- Sealed chamber for an outdoor car charger's power electronics; passes 600 W to 76 m³/h of air behind it.
- IP66; −25 to 55 °C; 4,000 a year for three years.
- Datum: chamber floor, module centre; x right, y up, z forward, mm.
- Lid at z 144, on 3 mm cord.
- End frames carry it, loaded to 40 kg: M4 at (±340,±114,136).
- Front panel: M4 into both ends, (±347,±80,140).
- Stack connectors: seats y ±119.5, openings 56×102 round x 271, z 77; M4 at ±35.5/±36.
- Left ports (y,z): M32 (40,38); M12 (±88,24), (75,116). Right: M12 (75,116), (−20,116), (0,24).
- Boards: M4 at x −211/−69/59/201, y ±97, z 18; 4 mm probes at (144,0), (−154,0).
- Switch pads 36×51.5: x −101/91, y ±26/±78, z 1.5; clamps M4, x −77/67, z 9.8.
- Earth screws M6: (−264,−45,18), (243,20,18).
- Coils: 85×220×83 at x −5, potted to z 75.
- Fans end at x −288, duct cover z −89.5.

600 W has to leave a chamber that lets no water in. Tub and fins are therefore one casting: no seam to leak, no joint for the heat to cross. 12,000 pieces over three years justify the die. A380 is cast with walls of about 5 mm and 1° of draft; rim, connector seats, port faces and switch plinths are then milled.

- **Fins:** 17, 80 mm high, along the air stream: 17 × 2 × 0.08 × 0.58 = 1.6 m². Most start 20 mm from the fans, so the air can spread between them.
- **Lid seal:** a 2.3 mm groove squeezes the 3 mm cord by 23%. Twenty threaded holes, at most 90 mm apart, hold the lid down.
- **Plinths:** 23 × 43 mm, smaller than the pads, whose overhang lengthens the creepage path to the casting.
- **Pot:** two walls 78 mm high hold the resin round the coils and lead heat to the floor.
- **Rim:** 8 mm thick. 40 kg is 392 N, or 98 N of shear at each frame screw. The weight hangs behind the rim, so the lower two are also pulled.

The part in build123d (millimetres):

```python
"""Chassis."""

import math
from build123d import *

WIDTH, HEIGHT, DEPTH = 700, 270, 260
DRAFT = 1
M4_HOLE = 4.5
PANEL_T = 3
FLOOR_Y = 36


def four(a, b):
    return [(i * a, j * b) for i in (-1, 1) for j in (-1, 1)]


TUB_X, TUB_W, TUB_H, TUB_R, WALL = 13, 610, 230, 8, 5
RIM, RIM_T, RIM_W, RIM_H, STOCK = 144, 8, WIDTH - 2 * PANEL_T - 0.2, 266, 0.5
SEAL_OUT = 4.5
GROOVE_W = 4
GROOVE_DEEP = 2.3
LID_SCREW_OUT = 12.5
LID_SCREWS = [(TUB_X + 84 * (k - 3.5), s * (TUB_H / 2 + LID_SCREW_OUT)) for s in (-1, 1) for k in range(8)]
LID_SCREWS += [(TUB_X + x, y) for x, y in four(TUB_W / 2 + LID_SCREW_OUT, 45)]
FINS, FIN_PITCH, FIN_ROOT, FIN_H, FIN_L, FIN_X, PLENUM = 17, 13.5, 5, 80, 580, 22, 20
POT_X = -5
POT_W = 90
POT_H = 78
POT_DRAFT = 1.1
EARTH_BOSSES, BOSS_H = [(-264, -45), (243, 20)], 18
GLAND_X = {-1: TUB_X - TUB_W / 2 - WALL, 1: TUB_X + TUB_W / 2 + WALL}
PORTS = {"cable": (-1, 40, 38, 32), "fan 1": (-1, -88, 24, 12), "fan 2": (-1, 88, 24, 12), "light 1": (-1, 75, 116, 12),
         "light 2": (1, 75, 116, 12), "reader": (1, -20, 116, 12), "vent": (1, 0, 24, 12)}  # end, y, z, thread x 1.5
FRAME_TAB_Y = 114
BRIDGE_FROM = 54
BRIDGE_W = 208
BRIDGES = [Pos(POT_X, 0) * Rot(0, 0, a) * Pos(BRIDGE_FROM, 0) for a in (0, 180)]  # bus side, car side
POSTS = [(u, v) for u in (10, 152) for v in (-97, 97)]
LEGS = [52 * (k - 1.5) for k in range(4)]
LEG_U = 42
SWITCH_T = 5
PLINTH, PLINTH_W, PLINTH_L = 1.5, 23, 43
PAD_T = 1
PAD_W = 36
SINK_WELL = (95, 0)
SINK_WELL_H = 12
SENSOR_D = 4
CUSHION_T = 3
CUSHION_SQUEEZE = 0.7
CLAMP_Z = PLINTH + PAD_T + SWITCH_T + CUSHION_T - CUSHION_SQUEEZE
CLAMP_U = 18
SEAT_X = 340
BLOCK_X = 271
BLOCK_Y = -41
FLANGE_W = 86
FLANGE_L = 116
FLANGE_SCREWS = four(35.5, 36)
SEAT_Z = 119.5
PORT_W = 56
PORT_L = 102
PORT_R = 6
PANEL_SCREW_Z = 80


def lean(height, draft=DRAFT):
    return abs(height) * math.tan(math.radians(draft))


def cut(shape):
    add(shape, mode=Mode.SUBTRACT)


def block(width, length, corner, z0, z1, draft=0, at=((0, 0),)):
    """Blocks that narrow by their draft from z0 to z1."""
    with BuildPart() as one:
        for z in (z0, z1):
            less = lean(z - z0, draft)
            with BuildSketch(Plane.XY.offset(z)) as outline:
                Rectangle(width - 2 * less, length - 2 * less)
                if corner:
                    fillet(outline.vertices(), corner - less)
        loft(ruled=True)
    return [Pos(*place) * one.part for place in at]


def post(d, z0, z1, draft=0, at=((0, 0),)):
    """Round bosses or holes that narrow by their draft from z0 to z1."""
    one = turned((0, z0), (d / 2, z0), (d / 2 - lean(z1 - z0, draft), z1), (0, z1))
    return [Pos(*place) * one for place in at]


def turned(*profile):
    with BuildPart() as part:
        with BuildSketch(Plane.XZ):
            Polygon(*profile, align=None)
        revolve()
    return part.part


def moved(places, shapes):
    return [place * shape for place in places for shape in shapes]


def on_bridges(spots):
    return [tuple((bridge * Pos(*spot)).position)[:2] for bridge in BRIDGES for spot in spots]


def port(name):
    """The spot face of a gland on an end wall, z outward."""
    end, y, z, thread = PORTS[name]
    return Pos(GLAND_X[end] - end * round(lean(RIM - RIM_T - z + thread) + 0.2, 1), y, z) * Rot(0, 90 * end, 0)


def make_chassis_casting():
    """The tub with its rim, fins, pot walls and bosses, before machining."""
    middle, under_rim, clamps = [(TUB_X, 0)], RIM - RIM_T, on_bridges([(CLAMP_U, v) for v in LEGS])
    with BuildPart() as room:
        add(block(TUB_W, TUB_H, TUB_R, RIM + STOCK, 0, DRAFT, middle))
        cut(block(WALL, HEIGHT, 0, 0, POT_H, POT_DRAFT, [(POT_X + s * (POT_W + WALL) / 2, 0) for s in (-1, 1)]))
        fillet(room.edges().group_by(Axis.Z)[0], 2)
    with BuildPart() as part:
        add(block(TUB_W + 2 * WALL, TUB_H + 2 * WALL, TUB_R + WALL, under_rim, -WALL, DRAFT, middle))
        add(block(FLANGE_W + 6, TUB_H + 2 * WALL + 4, 4, under_rim, 14, DRAFT, [(BLOCK_X - 2, 0)]))  # connector seats
        add(block(RIM_W + 1.2, RIM_H, 6, RIM + STOCK, under_rim, 2 * DRAFT))
        cut(room.part)
        fins = [FIN_PITCH * (k - (FINS - 1) / 2) for k in range(FINS)]
        add(block(FIN_L, FIN_ROOT, 2.3, -WALL, -WALL - FIN_H, 1.1, [(FIN_X, y) for y in fins[1:-1]]))
        add(block(FIN_L + PLENUM, FIN_ROOT, 2.3, -WALL, -WALL - FIN_H, 1.1, [(FIN_X - PLENUM / 2, y) for y in (fins[0], fins[-1])]))
        fillet([edge for root in part.faces().filter_by_position(Axis.Z, -WALL - 0.01, -WALL + 0.01)[0].inner_wires() for edge in root.edges()], 1)
        add(block(PLINTH_W, PLINTH_L, 3, PLINTH + STOCK, 0, -3, on_bridges([(LEG_U, v) for v in LEGS])))
        add(post(10, 0, CLAMP_Z, 2.5, clamps))  # they stop the clamps
        add(post(10, 0, BOSS_H, 2.5, on_bridges(POSTS)) + post(10, 0, SINK_WELL_H, 2.5, on_bridges([SINK_WELL])))
        add(post(13.5, 0, BOSS_H, 2.5, EARTH_BOSSES))
        cut(post(4.6, BOSS_H, 3, 3, EARTH_BOSSES) + post(SENSOR_D + 1.2, SINK_WELL_H, 2, 2.5, on_bridges([SINK_WELL])))
        cut(post(3, CLAMP_Z, 0.5, 3, clamps))
    return part.part


def seal_line(out):
    return TUB_W + 2 * out, TUB_H + 2 * out, TUB_R + out


def tapped(d, depth, at=((0, 0),), z=0):
    """Blind threads, down from z, with the tap drill's run-out and point."""
    core = {4: 3.3, 6: 5}[d] / 2
    one = turned((0, z), (d / 2, z), (d / 2, z - depth), (core, z - depth), (core, z - depth - 1.6), (0, z - depth - 1.6 - 0.6 * core))
    return [Pos(*place) * one for place in at]


seats = [Pos(BLOCK_X, s * SEAT_Z, FLOOR_Y - BLOCK_Y) * Rot(-90 * s, 0, 0) for s in (-1, 1)]
with BuildPart() as groove:
    add(block(*seal_line(SEAL_OUT + GROOVE_W / 2), RIM - GROOVE_DEEP, RIM, at=[(TUB_X, 0)]))
    cut(block(*seal_line(SEAL_OUT - GROOVE_W / 2), RIM - GROOVE_DEEP, RIM, at=[(TUB_X, 0)]))
with BuildPart() as part:
    add(make_chassis_casting())
    add(block(RIM_W, HEIGHT, 0, -DEPTH, RIM), mode=Mode.INTERSECT)
    cut([groove.part, *block(PAD_W, BRIDGE_W, 0, PLINTH, CLAMP_Z, at=on_bridges([(LEG_U, 0)]))])
    cut(moved(seats, block(FLANGE_W + 16, FLANGE_L + 1.6, 0, 0, 5)))
    cut(moved(seats, block(PORT_W, PORT_L, PORT_R, -10, 0) + post(4, -10, 0, at=FLANGE_SCREWS)))
    for name, (*_, thread) in PORTS.items():
        cut(moved([port(name)], post(thread, -8, 0) + post(1.25 * thread + 4, 0, 5)))
    cut(post(4, RIM - RIM_T, RIM, at=LID_SCREWS) + post(M4_HOLE, RIM - RIM_T, RIM, at=four(SEAT_X, FRAME_TAB_Y)))
    cut(tapped(4, 10, on_bridges(POSTS), BOSS_H) + tapped(6, 14, EARTH_BOSSES, BOSS_H))
    cut(tapped(4, 9, on_bridges([(CLAMP_U, v) for v in LEGS]), CLAMP_Z))
    cut(moved([Pos(s * RIM_W / 2, y, RIM - RIM_T / 2) * Rot(0, 90 * s, 0) for s, y in four(1, PANEL_SCREW_Z)], tapped(4, 8)))

result = part.part
```
